Datum: front end, distances rearward in mm.
- The shaft of an 18,000 rpm motor spindle; it holds the cutter directly.
- ER32 socket to ISO 15488: mouth Ø32, 8° a side, at least 34 deep. Collet nut M40 x 1.5, at least 16 of thread, tightened to 135 N·m against a 32 mm spanner.
- Clamping nut M40 x 1.5 at 37.5 to 50, with a Ø40 pilot to 54. Front bearings, bore 40, at 57.5 to 97.5; their inner ring needs a Ø48 abutment.
- Carrier lip Ø50.0 at 98.5 to 101.5.
- Rotor bore 28 at 128.5 to 268.5, its end rings 8 longer each way, Ø32 inside. Balance ring bore 26 at 277.5 to 283.5.
- Rear bearings, bore 15, at 295.5 to 313.5; lock nut M15 x 1 at 322 to 330.
- Fan bore 12, flats 10 apart, from 331.5; M5 end screw.
- The rotor end passes a Ø50 stator bore.
- Load at the mouth: 500 N sideways, 300 N axial. 3,000 a year.

Every seat steps down toward the tail, so rotor, ring and rear bearings slide on from behind without scraping a finished surface. The largest diameter is the 49.4 mm collar, which abuts the front bearings and runs 0.3 mm inside the carrier's lip.

I turn it from quenched and tempered 42CrMo4 bar, 342.5 mm long, nitride it, and grind journals, shoulders and taper in one holding so that the taper runs true to the bearings.

The spanner flats sit on a 38 mm waist between the two M40 threads. At their front end the socket is still 26.2 mm wide. Counting only the 32 mm circle inside the flats, 135 N·m gives 135,000 × 16 / 56,400 = 38 MPa, which this steel carries easily.

The journals are 40.002 and 15.002 mm for a slight grip on the bearings. The rotor and ring seats are 0.04 mm over their bores for shrink fits. Relief grooves behind shoulders and threads give the wheel and the tool room to run out. Behind the collar, a 46 mm body offers metal for front-plane balancing.

The part in build123d (millimetres):

```python
"""Shaft. z runs rearward, and its zero lies 86.5 mm behind the front end."""

from math import radians, tan
from build123d import *

BODY_L = 226
TAPPED = {3: (8, 10), 4: (11, 13), 5: (13, 16), 8: (13, 15)}  # thread: its depth, and the drill's
TAP_DRILL = {3: 2.5, 4: 3.3, 5: 4.2, 8: 6.8}
FRONT_ID = 40
FRONT_B = 15
REAR_ID = 15
FRONT_Y, REAR_Y, SPACER_L = -29, 209, 10
SHOULDER_Y = FRONT_Y + 2 * FRONT_B + SPACER_L
INNER_ABUT = 48
REAR_ABUT = 20
SEAL_L = 3.5
END_GAP = 0.5
FLOAT_GAP = 1
EDGE = 0.5
LEAD_IN = 1
LEAD_IN_ANGLE = 15
RELIEF = 3
PILOT_L = 4
ER_D, ER_ANGLE, ER_THREAD, ER_THREAD_L, ER_DEEP = 32, 8, 40, 20, 36
MOUTH_Y, WAIST_D, WAIST_END_Y = -86.5, 38, -51
FLATS, FLATS_Y, FLATS_L = 32, -59, 14
SHANK_ROOM_D, SHANK_ROOM_L = 21, 50
FRONT_JOURNAL, REAR_JOURNAL = FRONT_ID + 0.002, REAR_ID + 0.002  # bearings are picked by their marked bores to sit 1 to 3 um tight
COLLAR_D, COLLAR_END_Y, CORE_ABUT, UNDERCUT = 49.4, 16, 31, 2
TAIL_D, TAIL_FLATS, TAIL_Y, TAIL_L = 12, 10, 245, 11
CORE_Y = 42
CORE_L = 140
ROTOR_ID = 28
SHRINK_FIT = 0.04
END_RING_L = 8
BALANCE_D, BALANCE_ID, BALANCE_L, BALANCE_GAP = 46, 26, 6, 1  # the rotor is balanced at the shaft's body in front and at a ring behind
ROTOR_SEAT, RING_SEAT = ROTOR_ID + SHRINK_FIT, BALANCE_ID + SHRINK_FIT
BODY_END_Y, RING_Y = CORE_Y - END_RING_L - BALANCE_GAP, CORE_Y + CORE_L + END_RING_L + BALANCE_GAP
RING_SEAT_END_Y = RING_Y + BALANCE_L + LEAD_IN
SEAT_T = 5
SEAT_RIM_H = 2
SLINGER_T = 1.5


def slope(angle):
    return tan(radians(angle))


def land(d, start, end, first=0, last=0):
    """One diameter of a turned profile, with a chamfer at either end (negative in a bore)."""
    return list(dict.fromkeys([(d - 2 * first, start), (d, start + abs(first)), (d, end - abs(last)), (d - 2 * last, end)]))


def turned(outside, inside):
    with BuildPart() as body:
        with BuildSketch(Plane.XZ):
            Polygon(*[(d / 2, z) for d, z in dict.fromkeys(outside + inside[::-1])], align=None)
        revolve(axis=Axis.Z)
    return body.part


def drilled(d, depth, start=0):
    """The profile of a blind hole with the drill's point."""
    return [(d, start), (d, depth), (0, depth + d / 2 / slope(59))]


def tapped_hole(d, depths=None):
    thread, depth = depths or TAPPED[d]
    return turned(land(d, 0, thread) + drilled(TAP_DRILL[d], depth, thread), [(0, 0)])


def eased(d):
    """The small end of a journal's lead-in."""
    return d - 2 * LEAD_IN * slope(LEAD_IN_ANGLE)


def er_cone(behind_gauge):
    return ER_D - 2 * behind_gauge * slope(ER_ANGLE)


SEAL_Y = FRONT_Y - SEAL_L
SEAT_RIM_Z = SEAT_T + SEAT_RIM_H
LOCK_NUT_Y, TAIL_END_Y = BODY_L + SEAT_RIM_Z + FLOAT_GAP + SLINGER_T, TAIL_Y + TAIL_L
JOURNAL_Y, JOURNAL_END_Y = SEAL_Y - PILOT_L + END_GAP, LOCK_NUT_Y - END_GAP
SHAFT_FRONT = (
    land(ER_THREAD, MOUTH_Y, JOURNAL_Y - RELIEF, 1)
    + [(eased(FRONT_JOURNAL), JOURNAL_Y)]
    + land(FRONT_JOURNAL, JOURNAL_Y + LEAD_IN, SHOULDER_Y)
    + land(COLLAR_D, SHOULDER_Y, COLLAR_END_Y, (COLLAR_D - INNER_ABUT) / 2)
)
SHAFT_BACK = (
    land(BALANCE_D, COLLAR_END_Y + (COLLAR_D - BALANCE_D) / 2, BODY_END_Y, 0, EDGE)
    + land(CORE_ABUT, BODY_END_Y, CORE_Y)
    + land(ROTOR_SEAT, CORE_Y, RING_Y, 0, EDGE)
    + land(RING_SEAT, RING_Y, RING_SEAT_END_Y, 0, LEAD_IN)
    + land(REAR_ABUT, RING_SEAT_END_Y, REAR_Y, 0, 0.3)
    + land(REAR_JOURNAL, REAR_Y, JOURNAL_END_Y - LEAD_IN)
    + [(eased(REAR_JOURNAL), JOURNAL_END_Y)]
    + land(REAR_ID, JOURNAL_END_Y + UNDERCUT, TAIL_Y, 0, EDGE)
    + land(TAIL_D, TAIL_Y, TAIL_END_Y, 0, EDGE)
)
SHAFT_GROOVES = [  # the waist, and reliefs behind threads and journals: diameter, from, to
    (WAIST_D, MOUTH_Y + ER_THREAD_L, WAIST_END_Y),
    (ER_THREAD - 2.3, JOURNAL_Y - RELIEF, JOURNAL_Y),
    (FRONT_ID - 0.6, SHOULDER_Y - UNDERCUT, SHOULDER_Y),
    (ROTOR_ID - 0.6, CORE_Y, CORE_Y + UNDERCUT),
    (REAR_ID - 0.6, REAR_Y, REAR_Y + UNDERCUT),
    (REAR_ID - 1.6, JOURNAL_END_Y, JOURNAL_END_Y + UNDERCUT),
]
SOCKET = [(ER_D, MOUTH_Y), (er_cone(ER_DEEP), MOUTH_Y + ER_DEEP)]

room = drilled(SHANK_ROOM_D, MOUTH_Y + SHANK_ROOM_L, MOUTH_Y + ER_DEEP)
with BuildPart() as shaft:
    add(turned(SHAFT_FRONT + SHAFT_BACK, SOCKET + room + [(0, TAIL_END_Y)]))
    for d, start, end in SHAFT_GROOVES:
        add(turned(land(INNER_ABUT, start, end), land(d, start, end)), mode=Mode.SUBTRACT)
    with BuildSketch(Plane.XZ):  # flats for the spanner and for the fan
        with Locations((-FLATS, FLATS_Y), (FLATS, FLATS_Y)):
            RectangleRounded(FLATS, FLATS_L, EDGE)
        with Locations((-TAIL_FLATS, TAIL_Y), (TAIL_FLATS, TAIL_Y)):
            Rectangle(TAIL_FLATS, TAIL_L, align=(Align.CENTER, Align.MIN))
    extrude(amount=WAIST_D, both=True, mode=Mode.SUBTRACT)
    with Locations((0, 0, TAIL_END_Y)):
        add(tapped_hole(5), rotation=(180, 0, 0), mode=Mode.SUBTRACT)

result = shaft.part
```
